We need an arch that holds up the rear edge of a drone's nose canopy, just ahead of a lift-out tank. x is forward, y sideways, z up from the ground.

The canopy is 2 mm thick. At x 195 its outer crown is flat over ±74 at z 398, then drops 10 over the next 21 mm, then falls 1.05 for each mm outward. At x 290 the crown is ±84 at z 373. Its rear edge crosses the crown at about x 202. Two ball studs point down from it at (222, ±48), into rubber grommets for a 7 mm hole in a 3 mm panel with its top at z 377.

The deck's top is z 277, with M3 threads at (116, ±162) and (132, ±162). The tank lifts straight up; its front face is at x 191, and its underside slopes from (108, 284) to (191, 366).

Allow 50 N a stud for snapping the canopy on. Outdoors, hosed down. 4,000 a year.

The studs sit about 100 mm ahead of the deck's threads, and the tank fills the space above those. So the arch rakes forward: its feet stand at x 104 to 142, and its crown lies at x 198 to 241. That leaves almost 7 mm to the tank's front face and almost 40 mm under the canopy's crown.

It follows the canopy's inner surface with a gap of 0.4 mm, and is 2.8 mm thick. I mould it in PA6-GF30, which is stiff enough for a thin hoop; the snap load is still to be tried on first mouldings.

At the studs the canopy's inside is about 12 mm above the grommets' panels. Two round wells, 14 mm across at the floor, reach down to 3 mm panels with 7 mm holes.

The feet are 324 mm apart between screw rows, and a moulding's span scatters. Their slots are 4.4 mm long across the aircraft and 3.4 mm wide, which gives an M3 screw 0.7 mm each way.

The model, in build123d:

```python
"""Antenna frame. The black arch between canopy and tank."""

import functools
import math
from build123d import *

WALL = 2  # moulded covers
DRAFT = 1
COVE = WALL / 2  # radius of a moulding's inside corners
CLEAR = {2: 2.4, 2.5: 2.9, 3: 3.4, 4: 4.5, 5: 5.5, 6: 6.2}  # clearance hole for each screw
ARM_Z = 248
PLATE, GAP = 3, 52
CEILING = ARM_Z + GAP / 2
OVER = CEILING + PLATE
ROOF = [(90, 65, 408), (195, 74, 398), (290, 84, 373), (372, 94, 337), (440, 101, 296), (485, 105, 263)]
SHOULDER, CHEEK_SLOPE = (21, 10), 1.05
BELT_Z, BELT = 262, [(470, 72), (372, 160), (95, 160)]
ARCH_EDGE = [(104, OVER), (142, OVER), (192, 316), (232, 322), (246, 420), (200, 420), (195, 362), (170, 344), (114, 290)]
ARCH_SCREWS = [(x, side * 162) for x in (116, 132) for side in (1, -1)]
ARCH_SLOT = 4.4  # takes up the scatter of the moulded span
REAR_PEG = (222, 48)
REAR_PEG_Z = 377
ADD, CUT, KEEP = Mode.ADD, Mode.SUBTRACT, Mode.INTERSECT
SIDE_VIEW = Plane.XZ  # x and z as drawn; it extrudes toward -y


def tan(angle):
    return math.tan(math.radians(angle))


def both_sides(half):
    return [*half, *((x, -y) for x, y in reversed(half))]


def level(z):
    return Plane.XY.offset(z)


def outline(points, plane=Plane.XY, r=0, inset=0):
    """A closed polygon with rounded corners."""
    area = sum(a[0] * b[1] - b[0] * a[1] for a, b in zip(points, [*points[1:], points[0]]))
    with BuildSketch(plane) as sketch:
        Polygon(*(points if area > 0 else points[::-1]), align=None)
        if inset:
            offset(amount=-inset, kind=Kind.INTERSECTION)
        if r:
            fillet(sketch.vertices(), r)
    return sketch.sketch


def oblong(size, at=(0, 0), corner=0):
    """The corners of a rectangle, chamfered if asked."""
    w, h = size[0] / 2, size[1] / 2
    half = [(w, h - corner), (w - corner, h), (corner - w, h), (-w, h - corner)] if corner else [(w, h), (-w, h)]
    return [(at[0] + x, at[1] + y) for x, y in both_sides(half)]


def prism(points, z0, z1, r=0, draft=0, inset=0, mode=ADD, plane=Plane.XY):
    """An outline extruded from z0 to z1; with draft it narrows on the way."""
    start = outline(points, plane.offset(z0), r, inset)
    if not draft:
        return extrude(start, z1 - z0, dir=plane.z_dir, mode=mode)
    lean = abs(z1 - z0) * tan(draft)
    return loft([start, outline(points, plane.offset(z1), r and max(r - lean, 0.5), inset + lean)], ruled=True, mode=mode)


def block(size, z0, z1, at=(0, 0), **how):
    return prism(oblong(size, at), z0, z1, **how)


def turned(profile, spots=((0, 0),), mode=ADD, plane=Plane.XY, coves=()):
    """A profile of (radius, height) revolved at each spot; its corners under coves are rounded."""
    section = outline(profile, SIDE_VIEW)
    for r, z in coves:
        section = section.face().fillet_2d(COVE, section.vertices().sort_by_distance((r, 0, z))[:1])
    solid = revolve(section, Axis.Z, mode=Mode.PRIVATE)
    with Locations(*(plane.location * Pos(spot) for spot in spots)):
        add(solid, mode=mode)


def bosses(spots, d, z0, z1, draft=DRAFT, **how):
    """Round bosses, d across at z0."""
    turned([(0, z0), (d / 2, z0), (d / 2 - abs(z1 - z0) * tan(draft), z1), (0, z1)], spots, **how)


def holes(spots, d, z0, z1, draft=0, plane=Plane.XY):
    bosses(spots, d, z0, z1, draft, mode=CUT, plane=plane)


@functools.cache
def nose_roof(depth):
    """Crown, shoulders and cheeks of the nose, that far under the outer surface."""
    sections = []
    for k, (x, half, z) in enumerate(ROOF):
        before, after = ROOF[max(k - 1, 0)], ROOF[min(k + 1, len(ROOF) - 1)]
        drop = depth * math.hypot(1, (after[2] - before[2]) / (after[0] - before[0]))
        y, low = half + SHOULDER[0], z - SHOULDER[1]
        side = [(half - 0.2 * depth, z - drop), (y - 0.6 * depth, low - 0.85 * drop), (180, low - CHEEK_SLOPE * (180 - y) - 1.45 * drop), (180, 150)]
        sections.append(outline([*side, *((-u, v) for u, v in reversed(side))], Plane.YZ.offset(x)))
    with BuildPart() as roof:
        loft(sections)
    return roof.part


@functools.cache
def nose_skin(depth):
    """The faceted nose above its belt line."""
    with BuildPart() as skin:
        add(nose_roof(depth))
        prism(both_sides(BELT), BELT_Z - depth, 420, draft=2, inset=depth, mode=KEEP)
    return skin.part


wells = both_sides([REAR_PEG])
with BuildPart() as room:
    add(nose_skin(5.2))
    bosses(wells, 19, REAR_PEG_Z - PLATE, 410, draft=-3, mode=CUT)
with BuildPart() as arch:
    add(nose_skin(WALL + 0.4))
    add(room.part, mode=CUT)
    prism(ARCH_EDGE, -200, 200, plane=SIDE_VIEW, mode=KEEP)
    for side in (1, -1):  # feet
        block((30, 12), OVER, OVER + 3, at=(124, side * 161.5), r=1, draft=2)
    holes(wells, 14, REAR_PEG_Z, 410, draft=-3)
    holes(wells, 7, REAR_PEG_Z - 4, REAR_PEG_Z + 1)
    with BuildSketch(level(OVER)):
        with Locations(*ARCH_SCREWS):
            SlotOverall(ARCH_SLOT, CLEAR[3], rotation=90)
    extrude(amount=3, mode=CUT)

result = arch.part
```
